Three ball-ended studs join a tilting platform to its lifting shoes. With 30 stages a year, we need 90.

Datum: the ball's centre, z along the stud. The ball is 12 mm and turns between two greased bronze seats. The upper seat lies between z 2 and 5 and narrows to a 9 mm bore. Above it, a retainer has a 13.5 mm bore from z 6.6 to 8.6. Between the two, a wave spring presses the upper seat onto the ball with 45 N and takes up the seats' wear. The stud leans up to 14.1 degrees in these.

The other end enters a slot in the platform's carrier. The slot is 6 mm wide and 14 long; its mouth is at z 11.8 and its floor at z 14.8. An M4 screw comes through that floor from above and reaches 4.5 mm into the stud. It must be possible to tighten and undo it with the ball free to spin.

Each stud takes up to 100 N of push, 33 N of pull and 30 N sideways at the ball. The ball must not wear loose.

Wear at the ball decides the material: 420 stainless, turned in one piece, hardened to 52 HRC and ground, so that the bronze seats wear first.

The neck is 5 mm thick. Leaning at 14.1 degrees, it clears the 9 mm seat bore by about 0.6 mm, where an 8 mm neck would strike. From z 8.5 the shank is 8 mm; it clears the retainer by 0.45 mm, and a 10 mm shank would hit it.

Two milled flats, 5.97 mm apart and 4 mm long, key the shank in the carrier's slot, so the screw cannot spin the stud. The M4 hole is 7 mm deep with 5.7 mm of thread. Its end dips into the top of the neck, which is the weakest section: 30 N × 7.8 mm / 10.5 mm³ = 22 MPa, low for hardened steel. Both ends of the neck have 1 mm fillets.

CAD program (CadQuery, mm):

```python
"""Pivot stud."""

from math import atan, cos, degrees, radians, sin, sqrt
import cadquery as cq

FILM = 0.01  # air between the stage's sliding parts, such as the shoe and the wedge that it rides on; here it only counts toward the stud's length
SLOPE = 0.2
RAMP_ANGLE = degrees(atan(SLOPE))
BASE_H = 49
CARRIAGE_T = 24
SIDE_H = 34
ADAPTER_T = 10
MODULE_H = 60
BODY_T = 10
RAMP_MID = 10.5
BALL_D, BALL_Z, NECK_D, NECK_R, NECK_END = 12, 10.5, 5, 1, 8.5
STUD_D = 8
STUD_FLATS = 6
STUD_SPIGOT = 3
SLIP_FIT = 0.03
PLATFORM_T = 10
CARRIER_T = 7
Z_BEAM = BASE_H + FILM
Z_CARRIAGE = Z_BEAM + SIDE_H
Z_ADAPTER = Z_CARRIAGE + CARRIAGE_T
Z_BODY = Z_ADAPTER + ADAPTER_T
Z_DECK = Z_BODY + BODY_T
Z_PLATFORM = Z_BODY + MODULE_H - PLATFORM_T
Z_CARRIER = Z_PLATFORM - CARRIER_T
RAMP_U = (FILM + BALL_Z) * sin(radians(RAMP_ANGLE))  # the shoe stands so that its ball is over the wedge's middle
RAMP_Z = RAMP_MID + RAMP_U * SLOPE
Z_PIVOT = Z_DECK + FILM + RAMP_Z + (FILM + BALL_Z) * cos(radians(RAMP_ANGLE))
STUD_L = Z_CARRIER + STUD_SPIGOT - Z_PIVOT
TAP_DRILL = {3: 2.5, 4: 3.3, 5: 4.2, 6: 5, 8: 6.8, 10: 8.5}

STUD_CHAMFER, STUD_FLAT_L = 0.5, STUD_SPIGOT + 1


def stud_blank():
    ball_r, neck_r, stud_r = BALL_D / 2, NECK_D / 2, STUD_D / 2
    # centre of the fillet between ball and neck
    fillet_x = neck_r + NECK_R
    fillet_z = sqrt((ball_r + NECK_R) ** 2 - fillet_x**2)
    on_ball = ball_r / (ball_r + NECK_R)
    return (
        cq.Workplane("XZ")
        .moveTo(0, -ball_r)
        .threePointArc((ball_r, 0), (fillet_x * on_ball, fillet_z * on_ball))
        .tangentArcPoint((neck_r, fillet_z), relative=False)
        .lineTo(neck_r, NECK_END - NECK_R)
        .tangentArcPoint((neck_r + NECK_R, NECK_END), relative=False)
        .lineTo(stud_r, NECK_END)
        .lineTo(stud_r, STUD_L - STUD_CHAMFER)
        .lineTo(stud_r - STUD_CHAMFER, STUD_L)
        .lineTo(0, STUD_L)
        .close()
        .revolve(360, (0, 0, 0), (0, 1, 0))
    )


flat_y = (STUD_FLATS - SLIP_FIT + STUD_D) / 2
result = (
    stud_blank()
    .faces(">Z")
    .workplane(origin=(0, 0, STUD_L))
    .pushPoints([(0, -flat_y), (0, flat_y)])
    .rect(STUD_D, STUD_D)
    .cutBlind(-STUD_FLAT_L)
    # platform screw
    .faces(">Z")
    .workplane(origin=(0, 0, STUD_L))
    .cboreHole(TAP_DRILL[4], 4, 5.7, 7)
)
```
